- Job: guide and spring housing for the front ball castor of a 2.5 kg tabletop robot. The castor must give on uneven desks.
- Datum: the castor's vertical axis, z from the desk.
- Castor cup: steel, 18 mm across, top at z 16 in mid-position, with a 22 mm rim whose upper face is at z 6.5. It slides 0.6 mm up and down; the guide must stop it at the upper end.
- Spring: 12 mm outside, stands on the cup and presses with 6 N when 12 mm long.
- Base: two round bosses, 4.4 mm across, tops at z 14, 44 mm apart, cored for 2.2 mm thread-forming screws.
- A sensor's socket leaves 11.7 mm ahead of the axis, up to z 9.5.
- Worst load: the robot's whole weight, 25 N, upward through the rim.
- 10,000 a year, used indoors without lubricant.

A steel cup has to slide dry, so the guide is moulded in acetal. The bore is 18.2 mm at its top and opens to 18.4 toward the mouth, which gives the core its draft and the cup 0.1 mm of play a side where it is tightest.

The mouth stands at z 7.1, 0.6 above the rim, and is itself the upper stop: 25 N on about 90 mm² is 0.3 MPa. The bore goes on to z 17.2, so the cup's top never touches the step. Above it a 12.6 mm pocket centres the spring, and its roof at z 28 sets the 12 mm length that gives 6 N.

Walls of about 1.8 mm keep the body within 11 mm of the axis, clear of the sensor's socket. Two ears, 2.8 mm thick, reach the bosses. Sockets 0.8 mm deep under them drop over the boss tops and centre the guide before the screws go in.

CAD program (FreeCAD, mm):

```python
"""Castor guide. The front castor's cup slides in it against its spring, until the cup's rim meets its mouth."""

import FreeCAD as App
import Part
from FreeCAD import Vector

ARM_WALL = 1.5
PLATE = 2
FIT = 0.1
SMALL = dict(d=2.2, length=6.5, pilot=1.7, clear=2.6, boss=4.4, well=4.7)
CASTOR_TRAVEL = 0.6  # of the front one, up and down: the wheels keep their load on an uneven table
SPRING_D = 12
SPRING_L = 12
GUIDE_PITCH, GUIDE_Z, GUIDE_EAR, GUIDE_SINK = 44, 14, 8, 0.8  # the guide's screws, their bosses' tops, its ears and their sockets
CASTOR_CUP = 18
CASTOR_UP = 9.5
CASTOR_OUT = 6.5


def span(size, middle=0):
    return middle - size / 2, middle + size / 2


SPRING_Z = CASTOR_OUT + CASTOR_UP

mouth, step, roof, ear = CASTOR_OUT + CASTOR_TRAVEL, SPRING_Z + 2 * CASTOR_TRAVEL, SPRING_Z + SPRING_L, GUIDE_Z - GUIDE_SINK
bore, pocket = CASTOR_CUP / 2 + FIT, SPRING_D / 2 + 0.3

left, right = span(GUIDE_PITCH)
front, back = span(GUIDE_EAR)
slot = Part.Wire([
    Part.LineSegment(Vector(left, front, ear), Vector(right, front, ear)).toShape(),
    Part.Arc(Vector(right, front, ear), Vector(right + GUIDE_EAR / 2, 0, ear), Vector(right, back, ear)).toShape(),
    Part.LineSegment(Vector(right, back, ear), Vector(left, back, ear)).toShape(),
    Part.Arc(Vector(left, back, ear), Vector(left - GUIDE_EAR / 2, 0, ear), Vector(left, front, ear)).toShape(),
])
thick = GUIDE_SINK + PLATE
ears = Part.Face(slot).extrude(Vector(0, 0, thick))
ears = ears.cut(Part.makeCylinder(bore + ARM_WALL, thick + 2, Vector(0, 0, ear - 1)))
for x in span(GUIDE_PITCH):
    ears = ears.cut(Part.makeCylinder(SMALL["clear"] / 2, thick + 2, Vector(x, 0, ear - 1)))

points = [(bore + 0.4, mouth), (bore + 1.8, mouth), (bore + 1.9, ear + 0.3), (bore + 1.8, step + PLATE), (pocket + 1.9, step + PLATE),
          (pocket + 1.7, roof + PLATE), (0, roof + PLATE), (0, roof), (pocket, roof), (pocket + 0.2, step), (bore, step),
          (bore + 0.1, mouth + 0.3)]
profile = Part.makePolygon([Vector(x, 0, z) for x, z in points + points[:1]])
sleeve = Part.Face(profile).revolve(Vector(0, 0, 0), Vector(0, 0, 1), 360)

guide = sleeve.fuse(ears).removeSplitter()
for x in span(GUIDE_PITCH):
    guide = guide.cut(Part.makeCylinder(SMALL["boss"] / 2 + FIT, GUIDE_SINK, Vector(x, 0, ear)))

result = guide
Part.show(result)
```
